In a 57 kg vertical-landing drone, this plate ties the main landing leg and the engine's firewall into the pod. It lies on the floor. Measured from the leg's centre, x forward, four M6 bolts come up from below at x ±15, y ±55. Their flanged nuts have 7.8 mm barrels and 19 mm flanges, and nobody can hold them during assembly. A former at x 33 to 39 straddles the plate with a gap 150.4 wide and 9 high. Behind, a doubler and the firewall fill x -74 to -89, with a slot 60.2 wide and 9.2 high on the centreline. A hard landing can push one foot up with 450 N, 362 mm from the centreline; a 3.2 kg engine hangs on the firewall. We need 60 a year.

The worst case is one foot landing alone. The far pair of bolts then pulls down with 450 x 307 / 110 = 1,256 N, or 628 N a nut. Under a 19 mm flange that is 2.7 MPa, which plywood carries, so I laser-cut the plate from 9 mm plywood to fill the slot and the former's gap.

The nuts drop into 8 mm holes from above and are bonded, so the bolts pull their flanges onto the wood. At 150 wide, the plate leaves 10 mm beyond each flange. It runs 8 mm past the former, whose bar bears on it.

Toward the tail it narrows to 110, then to a tenon 60 wide and 15 long that passes through both doubler and firewall. A 44 x 50 window with R15 corners lightens the middle and stays 26 mm from the bolt holes.

CAD program (CadQuery, mm):

```python
"""Rear gear plate. The leg's centre lies at x = -472 here, and z = 0 is the underside, on the floor."""

import cadquery as cq

BOND = 0.15  # epoxy line between a shell and what it closes on
POD_TAIL = -552
FIREWALL_T = 9
DOUBLER_T = 6
GEAR_FORMER_X = -439
TENON = 60
BOWS = {"Main leg": (-472, 148), "Front leg": (280, 112)}  # x, and z of the top face
BOW_BOLTS = [(x, y) for x in (-15, 15) for y in (-55, 55)]
NUT_HOLE = 8
GEAR_PLATE_T = 9
GEAR_PLATE_HALF = 75
FIREWALL_X = POD_TAIL - BOND - FIREWALL_T


def both_sides(*corners):
    """A closed outline through (x, y), from the corners on the aircraft's left."""
    return cq.Workplane("XY").polyline([*corners, *[(x, -y) for x, y in corners[::-1]]]).close()


DOUBLER_FACE = POD_TAIL - BOND + DOUBLER_T

outline = both_sides(
    (FIREWALL_X, TENON / 2),
    (DOUBLER_FACE, TENON / 2),
    (DOUBLER_FACE, 55),
    (-505, GEAR_PLATE_HALF),
    (GEAR_FORMER_X + 14, GEAR_PLATE_HALF),
)

plate = (
    outline.extrude(GEAR_PLATE_T)
    .edges("|Z").edges(">Y or <Y").edges("<X").fillet(20)
    .edges("|Z and >X").fillet(5)
)

leg = cq.Workplane("XY", origin=(BOWS["Main leg"][0], 0, 0))
leg_bolts = leg.pushPoints(BOW_BOLTS).circle(NUT_HOLE / 2).extrude(GEAR_PLATE_T)
window = leg.rect(44, 50).extrude(GEAR_PLATE_T).edges("|Z").fillet(15)

result = plate.cut(leg_bolts).cut(window)
```
